A robot car has a card socket lying flat on its frame. This piece plugs into it and carries a second socket, so that the same controller card can stand upright. Pupils fit and remove it by hand. 10,000 a year.

Measure from the edge that goes in first. The flat socket's slot is 52 wide, 1.8 high and 7.8 deep, and expects the card's own edge: 51.6 wide, 1.6 thick, 40 contacts at 1.27 on each face, and five plated 4 mm holes at 0, ±11.43 and ±21.59, 6.5 from the edge.

The upright socket is surface mounted, centred 17 mm from the edge. Its body is 56.9 x 9.2, and its solder tails reach 6.2 either side of its middle. Free room ends 45 mm from the edge and 40 either side.

A thumb pushes the card down with up to 50 N, and nothing supports this piece beyond the flat socket.

It has to pass for a card edge and carry contacts on both faces, so it is a circuit board: 1.6 mm FR4 with gold-plated fingers, etched and routed.

The tongue copies the card's edge, with its five holes. Both faces are bevelled at 20 degrees over 1.1 mm, so it enters between the contacts without catching. After 10.3 mm, which is 2.5 clear of the slot's mouth, the board widens to 59 to carry the 56.9 socket on its full length. It ends at 29 mm, almost 6 beyond the front solder tails. Outer corners are rounded by 2 for children's fingers.

The thumb presses 9.2 mm outside the mouth, which makes 460 N mm. The holes reach just past the mouth and leave about 36 mm of width there, so the stress is 30 MPa. FR4 bears about ten times that.

The model, in CadQuery:

```python
"""Adapter board."""

from math import radians, tan
import cadquery as cq

DRAFT = 0.5
BOARD_T = 1.6
CARD_W = 51.6
RING_X, RING_Y, RING_D = (-21.59, -11.43, 0, 11.43, 21.59), 6.5, 4
ADAPTER_W, ADAPTER_L, TONGUE_L, ADAPTER_R = 59, 29, 10.3, 2
BEVEL_ANGLE, BEVEL_L = 20, 1.1


def lean(height, angle=DRAFT):
    """How far a face sloping at the angle gives way over a height; here, the depth of the bevels."""
    return height * tan(radians(angle))


def adapter_blank():
    tongue = cq.Workplane("XY").box(CARD_W, TONGUE_L, BOARD_T, centered=(True, False, False))  # the tongue is a micro:bit edge
    return (
        cq.Workplane("XY", origin=(0, TONGUE_L, 0))
        .box(ADAPTER_W, ADAPTER_L - TONGUE_L, BOARD_T, centered=(True, False, False))
        .edges("|Z").fillet(ADAPTER_R)
        .union(tongue)
        .edges("|Z")
        .filter(lambda e: abs(abs(e.Center().x) - CARD_W / 2) < 0.01 and abs(e.Center().y - TONGUE_L) < 0.01)
        .fillet(1)
        .edges("|Z").edges("<Y").fillet(0.5)
    )


rings = (
    cq.Workplane("XY")
    .pushPoints([(x, RING_Y) for x in RING_X])
    .circle(RING_D / 2)
    .extrude(BOARD_T)
)

bevel = lean(BEVEL_L, BEVEL_ANGLE)
bevels = (
    cq.Workplane("YZ")
    .polyline([(0, 0), (BEVEL_L, 0), (0, bevel)]).close()
    .polyline([(0, BOARD_T), (0, BOARD_T - bevel), (BEVEL_L, BOARD_T)]).close()
    .extrude(CARD_W, both=True)
)

result = adapter_blank().cut(rings).cut(bevels)
```
